Centre piece of a 15,000 rpm centrifuge rotor: it seats on the motor shaft and holds the lid's knob. Heights are from the rotor's underside.

- Shaft: cone 13 mm across at 0.5 mm, 1 in 5 on diameter, 14 mm long upward.
- Aluminium body: 20.00 mm bore from 4 to 11 mm, flat floor at 11 mm with a 24 × 1 O-ring in it. An M20 × 1 nut fills 0.5 to 4 mm and clamps with 5 kN.
- M6 screw: 17.6 mm collar on a 14 mm spring washer resting at 18.4 mm, 2.5 kN. An 18 × 1 bore circlip with its underside at 27.4 mm stops its rise.
- Knob, closed: M22 × 1 thread from 25.5 to 29.5 mm, starting 4 mm higher; ceiling at 31 mm. Below 19.5 mm it has a 23 mm bore, to be sealed with a 19.5 × 2 O-ring; its end stops at 13 mm.
- Mounted several times daily; steam at 121 °C. 1,500 a year.

Daily mounting would wear an aluminium cone, so this is 17-4PH bar, bought aged and turned in two chuckings. The shaft seat and press diameter are ground in one holding, which keeps the body true to the shaft.

The press diameter is 20.02 mm, only enough to centre. A 27 mm flange and the nut carry the load, because steam heat loosens the fit. Inside the fit the seat is relieved to 12.6 mm, so that it bears on a land at each end and can't rock.

The seat and the shaft both end at 14.5 mm. A seat ground only 0.01 mm wide lets the shaft 0.05 mm further in; with no room there, its end would strike the hub first and leave the cone loose. So a recess 10.6 mm across runs from 14.5 to 15.5 mm; the grinding wheel can run out into it too.

Above the flange, a 22.8 mm land carries the O-ring in a 19.7 mm groove. Against the knob's 23 mm bore that squeezes it 17%. The land is larger than the M22 thread, so the sealing bore passes the thread without touching.

The 18 mm well guides the screw's collar, and a 19 mm groove takes the circlip. Both outside threads end in undercuts for the tool.

The part in CadQuery (millimetres):

```python
"""Hub."""

import math
import cadquery as cq

EDGE = 0.4  # edge break
CHAMFER = 0.7  # lead-in of threads
CLIP_PLAY = 0.1  # a circlip's groove is this much wider than the ring
HUB_BORE = 20
COUNTERBORE_Z = 4
FLOOR_Z = 11
HUB_PRESS = 0.02  # +-0.005; it only centres the body, whose bore stands under 50 MPa at rest
PRESS_LEAD = 0.6
PRESS_ANGLE = 15
HUB_Z = 0.5  # its end stays clear of the bench
FLANGE_D = 27
FLANGE_Z = 12
POST_D = 22  # M22 x 1
POST_Z = 30
THREAD_Z = 20
UNDERCUT_D = 20.4
UNDERCUT_Z = 18
LAND_D = 22.8  # carries the O-ring, so that the knob's sealing bore stays clear of the thread
HUB_GLAND = 1.65  # 17 % squeeze in the knob's neck
HUB_GROOVE_W = 2.6
HUB_RING_Z = 15.6
WELL_D = 18
WELL_Z = 18.4
SEAT_D = 13  # the centrifuge's own shaft cone, 1 in 5
SEAT_TAPER = 1 / 5
SEAT_DEPTH = 14
SEAT_RELIEF_D = 12.6  # the cone is relieved inside the press fit and bears on a land at each end
SEAT_RECESS_D = 10.6  # room past the shaft's end, so that the cone grips first; the grinding wheel runs out into it
SEAT_RECESS_L = 1
SCREW_HOLE = 6.6
NUT_UNDERCUT_D = 18.6
NUT_UNDERCUT_W = 1.5
BORE_CLIP_T = 1
BORE_CLIP_GROOVE = 19
BORE_CLIP_Z = 27.4
NECK_BORE = 23  # slides over the hub's O-ring
PRESS_D = HUB_BORE + HUB_PRESS
PRESS_Z = COUNTERBORE_Z + NUT_UNDERCUT_W
PRESS_LEAD_D = PRESS_D - 2 * PRESS_LEAD * math.tan(math.radians(PRESS_ANGLE))
HUB_GROOVE_D = NECK_BORE - 2 * HUB_GLAND
SEAT_END_D = SEAT_D - SEAT_DEPTH * SEAT_TAPER


def groove(inner_d, outer_d, z, width):
    """A square ring groove, from z upward."""
    return (
        cq.Workplane("XZ")
        .moveTo(inner_d / 2, z)
        .rect((outer_d - inner_d) / 2, width, centered=False)
        .revolve(360, (0, 0, 0), (0, 1, 0))
    )


def rim(part, d, z):
    """The circular edge of diameter d at height z."""
    return [e for e in part.edges("%CIRCLE").vals() if abs(2 * e.radius() - d) < 1e-3 and abs(e.Center().z - z) < 1e-3]


# Nut thread, press fit, flange, seal land and post
hub = (
    cq.Workplane("XZ")
    .polyline([
        (0, HUB_Z), (HUB_BORE / 2, HUB_Z), (HUB_BORE / 2, PRESS_Z - PRESS_LEAD), (PRESS_LEAD_D / 2, PRESS_Z), (PRESS_D / 2, PRESS_Z + PRESS_LEAD),
        (PRESS_D / 2, FLOOR_Z), (FLANGE_D / 2, FLOOR_Z), (FLANGE_D / 2, FLANGE_Z), (LAND_D / 2, FLANGE_Z), (LAND_D / 2, UNDERCUT_Z),
        (POST_D / 2, UNDERCUT_Z), (POST_D / 2, POST_Z), (0, POST_Z),
    ])
    .close()
    .revolve(360, (0, 0, 0), (0, 1, 0))
)

# Thread undercuts and O-ring groove
hub = (
    hub.cut(groove(NUT_UNDERCUT_D, PRESS_D, COUNTERBORE_Z, NUT_UNDERCUT_W))
    .cut(groove(UNDERCUT_D, POST_D, UNDERCUT_Z, THREAD_Z - UNDERCUT_Z))
    .cut(groove(HUB_GROOVE_D, LAND_D, HUB_RING_Z - HUB_GROOVE_W / 2, HUB_GROOVE_W))
)

# Shaft seat with its relief and end recess, screw hole, and the well for the screw's collar
seat = cq.Solid.makeCone(SEAT_D / 2, SEAT_END_D / 2, SEAT_DEPTH, cq.Vector(0, 0, HUB_Z))
relief = cq.Workplane("XY", origin=(0, 0, COUNTERBORE_Z)).circle(SEAT_RELIEF_D / 2).extrude(FLOOR_Z - COUNTERBORE_Z)
recess = cq.Workplane("XY", origin=(0, 0, HUB_Z + SEAT_DEPTH)).circle(SEAT_RECESS_D / 2).extrude(SEAT_RECESS_L)
hub = (
    hub.cut(cq.Workplane(obj=seat))
    .cut(relief)
    .cut(recess)
    .faces(">Z")
    .workplane()
    .cboreHole(SCREW_HOLE, WELL_D, POST_Z - WELL_Z)
    .cut(groove(WELL_D, BORE_CLIP_GROOVE, BORE_CLIP_Z, BORE_CLIP_T + CLIP_PLAY))
)

hub = hub.newObject(rim(hub, POST_D, POST_Z) + rim(hub, POST_D, THREAD_Z) + rim(hub, HUB_BORE, HUB_Z)).chamfer(CHAMFER)
hub = hub.newObject(
    rim(hub, FLANGE_D, FLANGE_Z) + rim(hub, LAND_D, UNDERCUT_Z) + rim(hub, WELL_D, POST_Z) + rim(hub, SEAT_D, HUB_Z)
).chamfer(EDGE)

result = hub
```
